Each of an instrument's three toothed belts has its ends pressed sideways into an open slot in a nylon clamp. Something must shut that slot and keep its outer jaw from spreading. Datum is the point midway between the clamp's two M3 screws, on its top face. The screws stand at x ±6 and the clamp reaches to x ±12. In y it runs from -4.5 to 10.1, with the slot from 5.6 to 7.1 and the jaw beyond it; the jaw's outer top edge is rounded by 1.2 mm. Clamps are 8.3 or 11.3 mm tall, and one part should suit both. The belt's returning run passes at y 18.6. A pull of 110 N in the belt pushes the jaw outwards with about 40 N. 450 a year are needed.

The part is an angle: a flat top that closes the slot, and a lip that backs the jaw. It is laser-cut from 1 mm stainless 304 and folded once. Nylon alone would creep under a steady belt pull.

The top runs from y -4.5 to the lip and has two 3.4 mm holes, so the clamp's own screws hold it. The lip's inner face lies at y 10.1, against the jaw, and its outer face at 11.1, which leaves 7.5 mm to the returning belt. The bend has a 1 mm inside radius and clears the jaw's rounded edge.

The lip reaches 5.5 mm down, short enough for the lower clamp too. If all 40 N act at its end, the 24 mm wide lip bends with 40 x 6 / 4 = 60 MPa, under a third of the steel's yield.

The model, in FreeCAD:

```python
"""Clamp keeper. Shuts the clamp's slot; its lip backs the toothed jaw, so that the belt can't spread it."""

import math
import FreeCAD as App
import Part
from FreeCAD import Vector

CLEAR = {3: 3.4, 4: 4.5, 5: 5.5, 6: 6.6}
PULLEY_R = 6.11
BELT_T = 0.8
CLAMP_DROP = 12.5
CLAMP_HOLES = 6
CLAMP_HALF, CLAMP_BACK, KEEPER_T = 12, CLAMP_DROP - PULLEY_R - BELT_T, 1
CLAMP_SPAN = (-4.5, CLAMP_BACK + 4.5)


def about(middle, half):
    return middle - half, middle + half


def folded(x, outside, t):
    """Section in (y, z) of a sheet that bends to the left at the corner of its outside line, inside radius t."""
    (lip, low), (_, top), (end, _) = outside
    bend = Vector(x, lip - 2 * t, top - 2 * t)
    diagonal = Vector(0, math.sqrt(0.5), math.sqrt(0.5))

    a = Vector(x, lip, low)
    b = Vector(x, lip, bend.z)
    c = Vector(x, bend.y, top)
    d = Vector(x, end, top)
    e = Vector(x, end, top - t)
    f = Vector(x, bend.y, top - t)
    g = Vector(x, lip - t, bend.z)
    h = Vector(x, lip - t, low)
    edges = [
        Part.LineSegment(a, b).toShape(),
        Part.Arc(b, bend + diagonal * (2 * t), c).toShape(),
        Part.LineSegment(c, d).toShape(),
        Part.LineSegment(d, e).toShape(),
        Part.LineSegment(e, f).toShape(),
        Part.Arc(f, bend + diagonal * t, g).toShape(),
        Part.LineSegment(g, h).toShape(),
        Part.LineSegment(h, a).toShape(),
    ]
    return Part.Face(Part.Wire(edges))


lip = CLAMP_SPAN[1] + KEEPER_T
section = folded(-CLAMP_HALF, [(lip, -5.5), (lip, KEEPER_T), (CLAMP_SPAN[0], KEEPER_T)], KEEPER_T)
keeper = section.extrude(Vector(2 * CLAMP_HALF, 0, 0))
for x in about(0, CLAMP_HOLES):
    keeper = keeper.cut(Part.makeCylinder(CLEAR[3] / 2, KEEPER_T, Vector(x, 0, 0)))

result = keeper
Part.show(result)
```
